- Last piece of a palletizing arm: it turns with the tool-roll joint and presents the standard tool face. 300 a year.
- Datum: the mouth at the joint, z toward the tool.
- Joint: a flange 104 mm across enters 18 mm. At z = 9 it has eight radial M5 threads, the first at 22.5°, and holes for four 6 mm coiled pins at 0, 90, 180 and 315°. A 1.5 mm rubber band covers these 18 mm, flush with a 118 mm barrel.
- Tool face at z = 46, to ISO 9409-1-80-6-M8: 100 mm across, six M8 on an 80 mm circle, an 8 mm pin hole at 90° and a 50 mm recess. Screws enter 15 mm.
- An 8 mm air tube and two leads, 3.5 and 2.5 mm, pass through the middle.
- Tool and load 26 kg; tilt up to 204 N m.

Both ends are round and share one axis, and the piece is short. A bar blank 118 mm across and 46 mm long weighs only 1.4 kg, so a casting would save little. It is turned from 6061-T6.

The joint end is a socket 18 mm deep, 0.05 mm over the flange, with a step outside for the band. Radial countersunk screws hold it. The pin at 315° lets it go on in one position only, so the tool's pin keeps its angle.

Behind the socket the inside stays open at 90 mm as far as z = 30. That leaves 16 mm of metal at the bolt circle, enough for the screws' 15 mm. At 204 N m the worst screw sees 4 x 204 / (6 x 0.08) = 1.7 kN.

A cone leads the outside from 118 down to 100 mm. The recess is 6 mm deep, and a 36 mm hole behind it passes the tube and leads. Screw and pin holes are made in a jig.

The model, in OpenSCAD:

```openscad
// Tool flange.

$fn = 96;
FINE = 240;  // facets of the large turned faces
eps = 0.01;

FLANGE_DROP = 115;
SCREW = 5.5;  // M5: clearance hole
SUNK_HEAD = 11.2;  // ISO 10642, M5: diameter
SEAM = 1;
BAND_T = 1.5;
SINK = 0.5;
SOCKET_PLAY = 0.05;  // a link slides onto its flange; the spring pins then take up the play
PIN_OVER = 0.1;  // their holes are drilled so much over size, within H12: a coiled pin, 0.3 to 0.5 over when free, goes in and grips where two holes are 0.1 out of line

// The small drive's output
BOLTS = 8;
SPIGOT = 104;
SOCKET = 18;
PIN = 6;

HAND_R = 59;
HAND_NOSE = -68;

// ISO 9409-1-80-6-M8
TOOL_H = FLANGE_DROP + HAND_NOSE - SEAM;
TOOL_D = 100;
TOOL_PCD = 80;
TOOL_RECESS = 50;
TOOL_PIN = 8;

function xy(p) = [p[0], p[1]];
function toward(p, q, d) = p + d * (q - p) / norm(q - p);

// The corners of an outline of [x, y] and [x, y, chamfer].
function bevelled(points) = let (n = len(points)) [
    for (k = [0 : n - 1])
        let (p = points[k], here = xy(p))
        each len(p) > 2
            ? [for (q = [points[(k + n - 1) % n], points[(k + 1) % n]]) toward(here, xy(q), p[2])]
            : [here]
];

// A turned piece, from [radius, z] and [radius, z, chamfer].
module turned(points) {
    rotate_extrude($fn = FINE) polygon(bevelled(points));
}

module hole_circle(d, pcd, count, top, depth, start = 0) {
    for (k = [0 : count - 1])
        rotate([0, 0, start + k * 360 / count])
            translate([pcd / 2, 0, top - depth])
                cylinder(d = d, h = depth + eps);
}

// For ISO 10642 screws; on a round face the head lies a little under the crown.
module countersunk_hole(depth) {
    head = SUNK_HEAD / 2 + SINK;
    clear = SCREW / 2;
    rotate_extrude()
        polygon([[0, 0.5], [head + 0.5, 0.5], [clear, clear - head], [clear, -depth], [0, -depth]]);
}

// A place on a cylinder, whose z points outward.
module radial_spot(radius, angle, z) {
    rotate([0, 0, angle]) translate([radius, 0, z]) rotate([0, 90, 0]) children();
}

// The bore that takes a drive's output flange, the step for the gap band, and the radial holes for screws and pins.
module socket_cuts(radius) {
    bore = (SPIGOT + SOCKET_PLAY) / 2;
    depth = radius - bore + 1;

    turned([[0, -1], [bore + 1.5, -1], [bore, 0.5], [bore, SOCKET], [0, SOCKET]]);
    turned([[radius - BAND_T, -1], [radius + 3, -1], [radius + 3, SOCKET], [radius - BAND_T, SOCKET]]);

    // Half a pitch off the x axis
    for (k = [0 : BOLTS - 1])
        radial_spot(radius - BAND_T, (k + 0.5) * 360 / BOLTS, SOCKET / 2)
            countersunk_hole(depth);

    // Four spring pins between a socket's screws. One stands a pitch off, so that the link goes on in one position only
    for (angle = [0, 90, 180, 270 + 360 / BOLTS])
        radial_spot(radius, angle, SOCKET / 2)
            translate([0, 0, -depth]) cylinder(d = PIN + PIN_OVER, h = depth);
}

TOOL_SECTION = [
    [45, 0], [HAND_R, 0], [HAND_R, 21], [TOOL_D / 2, 32], [TOOL_D / 2, TOOL_H, 1],
    [TOOL_RECESS / 2, TOOL_H, 0.5], [TOOL_RECESS / 2, TOOL_H - 6],
    [18, TOOL_H - 6, 0.5], [18, TOOL_H - 16, 0.5], [45, TOOL_H - 16]
];

difference() {
    turned(TOOL_SECTION);
    socket_cuts(HAND_R);
    hole_circle(8, TOOL_PCD, 6, TOOL_H, 17);
    hole_circle(TOOL_PIN, TOOL_PCD, 1, TOOL_H, 17, 90);
}
```
